A white rim closes the gap between a delivery robot's loading deck and the edge of the plate below it, on both sides and the rear. With the middle of the plate's underside as datum, the plate is 12 mm thick and 432 x 534, with corners of R96, sides bowed by 7 and ends by 9, and has 4.2 mm holes at 207.5 to each side, 120 ahead, at 209.5, 80 behind, and at 90, 257 behind; the deck's edge is 414 wide, bowed like the plate's, ends 258 behind with corners of R87, and its top is 34 high. In front a panel takes over at 160 ahead, 213 to each side, with tabs that reach 5 mm in behind the rim between 14 and 26 high. A sensor looks out just below the plate, so nothing may hang lower; the rim is wiped daily and knocked by dishes, and 2,000 are made a year.

This is a visible, curved part, and 2,000 a year carry a mould, so it is injection moulded in white ABS with 3 mm walls.

Its section is an upside-down L. The outer wall follows the plate's edge with about 0.8 mm of play at the foot, 440 mm wide and 38 high, and ends level with the plate's underside, out of the sensor's view. The roof reaches inward to 0.8 mm from the deck's edge and stands 4 mm above the deck. Its outer edge is rounded at R6.

The front is left open, so the panel's tabs can slip in behind the bare wall. Six slim bosses under the roof stand on the plate over its holes and take tapping screws from below, so no screw shows. They start at 6 mm across, since the roof is only about 12 mm wide. Under plain holes the screws' pan heads hang nearly 3 mm below the plate, where nothing may. So the plate's designer is asked to counterbore its six holes from below, 7.5 mm wide and 3 deep, which takes in the heads and leaves 1.3 mm to the plate's edge. Screws 22 mm long then pass 9 mm of plate and reach 13 mm into the bosses, whose pilot holes are 23 deep.

The wall is drafted by 1 degree, and the mould parts at the foot.

CAD program (CadQuery, mm):

```python
"""Surround. The white rim round the deck. Drawn in its place on the robot: z = 0 is the floor, 258 below the plate's underside, and the front is -y."""

import math
import cadquery as cq

WALL = 3  # all large shells
SEAM = 0.3  # between neighbouring shells
SIDES = (1, -1)  # left, right
UPPER = (220, 271, 100, 7, 9)
OPENING = ((208, 218, 58, 7, 0), (208, 259, 88, 7, 9))  # front and rear half of the roof's inner edge
SURROUND_Z, SURROUND_TOP, SURROUND_Y = 258, 296, -160
CREASE_R = 6
UPPER_Z = SURROUND_Z
UPPER_T = 12
UPPER_TOP = UPPER_Z + UPPER_T
SURROUND_SCREWS = [(s * x, y) for x, y in ((207.5, -120), (209.5, 80), (90, 257)) for s in SIDES]
PILOT = 2.8  # for 3.5 mm tapping screws


def outline(size, inset=0, z=0):
    """A rectangle with crowned sides and round corners, of tangent arcs."""
    a, b, r, side, end = size
    cx, cy, r = a - side - r, b - end - r, r - inset
    start, stop = 2 * math.atan(side / cy), math.pi / 2 - 2 * math.atan(end / cx)
    (x0, y0), (x1, y1), (x2, y2) = [
        (cx + r * math.cos(t), cy + r * math.sin(t)) for t in (start, (start + stop) / 2, stop)
    ]
    wire = (
        cq.Workplane("XY", origin=(0, 0, z))
        .moveTo(x0, -y0)
        .threePointArc((a - inset, 0), (x0, y0))
        .threePointArc((x1, y1), (x2, y2))
    )
    wire = wire.threePointArc((0, b - inset), (-x2, y2)) if end else wire.lineTo(-x2, y2)
    wire = (
        wire.threePointArc((-x1, y1), (-x0, y0))
        .threePointArc((inset - a, 0), (-x0, -y0))
        .threePointArc((-x1, -y1), (-x2, -y2))
    )
    wire = wire.threePointArc((0, inset - b), (x2, -y2)) if end else wire.lineTo(x2, -y2)
    return wire.threePointArc((x1, -y1), (x0, -y0)).close()


def block(x=(-400, 400), y=(-400, 400), z=(0, 1400)):
    """A box between limits, to trim with."""
    return cq.Workplane("XY", origin=(x[0], y[0], z[0])).box(
        x[1] - x[0], y[1] - y[0], z[1] - z[0], centered=False
    )


def taper(point, d, length, draft=0.6):
    """A boss or core pin, d across at the point, that grows by its draft over length upward."""
    return cq.Workplane(
        obj=cq.Solid.makeCone(
            d / 2, d / 2 + length * math.tan(math.radians(draft)), length, cq.Vector(*point), cq.Vector(0, 0, 1)
        )
    )


def surround_body(inset=0):
    # the walls lean in by 1 degree from SURROUND_Z
    wires = [
        outline(UPPER, inset + (z - SURROUND_Z) * math.tan(math.radians(1)), z).val()
        for z in (SURROUND_Z - inset / 3, SURROUND_TOP - inset)
    ]
    body = cq.Workplane(obj=cq.Solid.makeLoft(wires, True))
    top = body.faces(">Z").edges()
    return top.chamfer(0.6 * (CREASE_R - inset)) if inset else top.fillet(CREASE_R)


front, rear = [outline(half, z=270).extrude(30) for half in OPENING]
opening = front.intersect(block(y=(-400, 0))).union(rear.intersect(block(y=(0, 400))))

part = (
    surround_body()
    .cut(surround_body(WALL))
    .cut(opening)
    .cut(block(y=(-400, SURROUND_Y + SEAM)))
)
for x, y in SURROUND_SCREWS:
    part = part.union(taper((x, y, UPPER_TOP), 6, SURROUND_TOP - UPPER_TOP - 2))
    part = part.cut(taper((x, y, UPPER_TOP), PILOT, SURROUND_TOP - UPPER_TOP - WALL, -0.5))

result = part
```
